To lock our switch off, a padlock joins an arm on the handle shaft to a fixed point on the case. Design the fixed point.

The datum is the shackle's axis, which is vertical and 8 in front of the case's front edge; x right, y to the front. The shackle is 6 thick. The arm's hole is 10 across and lies on this axis when the switch is off.

The arm comes straight from the shaft, 65 behind, is 20 wide, and passes 6.2 above the roof. Switching on would swing it to the right. The handle, on the same shaft, points left when off; its underside is 11 above the roof, and switching on swings it round to the front. The roof is 1.52 sheet and takes 6.3 thread-forming screws, whose heads stand 5.2 high.

Someone may pull the handle with 250 N at 254 from the shaft while it is locked. It's an indoor unit, 1,500 a year.

The pull gives 250 × 254 / 65 = 977 N on the shackle, sideways. A flat plate takes that in its own plane, so no bend is needed: S235, 3.42 thick, laser cut and zinc plated. It also passes under the arm with 2.8 to spare.

A nose, 20 wide at its tip and 30 across the middle of the hole, carries the 10 mm hole out past the case's edge, so the shackle can drop in front of the case. The 5 of steel beside the hole shears at 977 / (2 × 5 × 3.42) = 29 MPa.

The screw heads would foul the arm, so the foot runs to the left, away from its swing. The handle does sweep over the heads there, with 11 - 3.42 - 5.2 = 2.4 to spare. Its holes lie 24 and 60 left of the shackle and 20 behind it. Their 36 spacing resists the twist: each screw sees about 730 N.

The foot stays 2 behind the case's edge. Corners have a radius of 6, since hands reach here.

CAD program (FreeCAD, mm):

```python
"""Padlock bracket."""

import FreeCAD as App
import Part
from FreeCAD import Vector

UP = Vector(0, 0, 1)
STRIP = 3.42
CLEAR = 7
PADLOCK_D = 10
PADLOCK_SCREWS = [(-24, -20, 0), (-60, -20, 0)]


def holes(piece, way, d, points, reach=8):
    """Round holes in the piece, to both sides of each point."""
    drills = [Part.makeCylinder(d / 2, 2 * reach, Vector(*point) - way * reach, way) for point in points]
    return piece.cut(drills)


corners = [(-70, -30), (10, -30), (10, 10), (-10, 10), (-30, -10), (-70, -10)]
outline = Part.makePolygon([Vector(x, y, 0) for x, y in corners + corners[:1]])
bracket = Part.Face(outline).extrude(UP * STRIP)
upright = [e for e in bracket.Edges if abs(e.CenterOfMass.z - STRIP / 2) < 0.01]
bracket = bracket.makeFillet(6, upright)
bracket = holes(bracket, UP, PADLOCK_D, [(0, 0, 0)])
bracket = holes(bracket, UP, CLEAR, PADLOCK_SCREWS)

result = bracket
Part.show(result)
```
